Cooling air enters a benchtop chiller through its front, between six equal slats set one above another. Please design the slat.

- It is fixed for good between two upright steel rails whose inner faces are 206 mm apart.
- Each rail has one slot per slat, 12.4 × 1.6 mm, leaning back 30° from vertical. The slots' centres are 18.0 mm behind the cabinet's front plane, the lowest 89.6 mm above the bench and the others at a pitch of 50.5 mm.
- Room in depth: from the front plane to 45 mm behind it. The lowest slat may reach down to 40 mm above the bench.
- A fan draws the air in, so the gaps should be as open as safety allows. No gap between slats may admit a 12 mm finger.
- Looking in level from the front, one should not see past the slats.
- The front is wiped with a damp cloth.
- Quantity: 9,000 a year.

The gap between slats has to pass air but stay under 12 mm, at a pitch the rails fix.

Each slat is 1.21 mm DC01 steel, laser cut with two bends, and powder coated once the front is welded. From an upright lip, 19.5 mm high, a 44 mm slope leans back at the slots' 30°. Its top edge stands 7 mm higher than the lower edge of the next slat, which blocks the level view.

The lip's lower edge turns in by 5.5 mm. The gap from there to the slope below is (50.5 - 19.5) × sin 30° - 5.5 × cos 30° = 10.7 mm. Without this return it would be 14.5 mm, and a finger would fit. The return also puts a fold, not a cut edge, where hands touch.

A tab at each end, 12 mm long, enters the rail's slot with 0.2 mm of play. It sets height and angle for welding.

The part in CadQuery (millimetres):

```python
"""Louvre. x = 0 is the cabinet's middle, y = 0 its front plane, and z = 0 the slat's lower edge, for the lowest slat 41 mm above the bench."""

from math import cos, radians, sin, tan
import cadquery as cq

LEFT, RIGHT = -1, 1
T = 1.21
FRONT_X = {LEFT: -119, RIGHT: 87}
LIP = 19.5
LIP_Y = 0.5
LEAN = 30
LOUVRE_SLOPE = 44
LIP_RETURN = 5.5  # turns the edge in, and keeps fingers out
TAB_S = 34
TAB = 12
SLOPE = cq.Plane(
    origin=(0, LIP_Y, LIP),
    xDir=(1, 0, 0),
    normal=(0, -cos(radians(LEAN)), sin(radians(LEAN))),
)

TAB_X = (FRONT_X[LEFT] - T, FRONT_X[RIGHT] + T)
MID_X = sum(FRONT_X.values()) / 2

top = SLOPE.toWorldCoords((0, LOUVRE_SLOPE))
outer = [(LIP_Y, LIP), (LIP_Y, 0)]
inner = [(LIP_Y + T, LIP - T * tan(radians(LEAN / 2))), (LIP_Y + T, T)]


def bends(points):
    """The long edges through two corners of the section."""
    a, b = [cq.selectors.NearestToPointSelector((MID_X, y, z)) for y, z in points]
    return a + b


louvre = (
    cq.Workplane("YZ", origin=(FRONT_X[LEFT], 0, 0))
    .polyline(
        [
            (top.y, top.z),
            *outer,
            (LIP_Y + LIP_RETURN, 0),
            (LIP_Y + LIP_RETURN, T),
            *inner[::-1],
            (top.y + T * cos(radians(LEAN)), top.z - T * sin(radians(LEAN))),
        ]
    )
    .close()
    .extrude(FRONT_X[RIGHT] - FRONT_X[LEFT])
    .edges(bends(outer))
    .fillet(2 * T)
    .edges(bends(inner))
    .fillet(T)
)

slope_tab = (
    cq.Workplane(SLOPE)
    .center(sum(TAB_X) / 2, TAB_S)
    .rect(TAB_X[1] - TAB_X[0], TAB)
    .extrude(-T)
)

result = louvre.union(slope_tab)
```
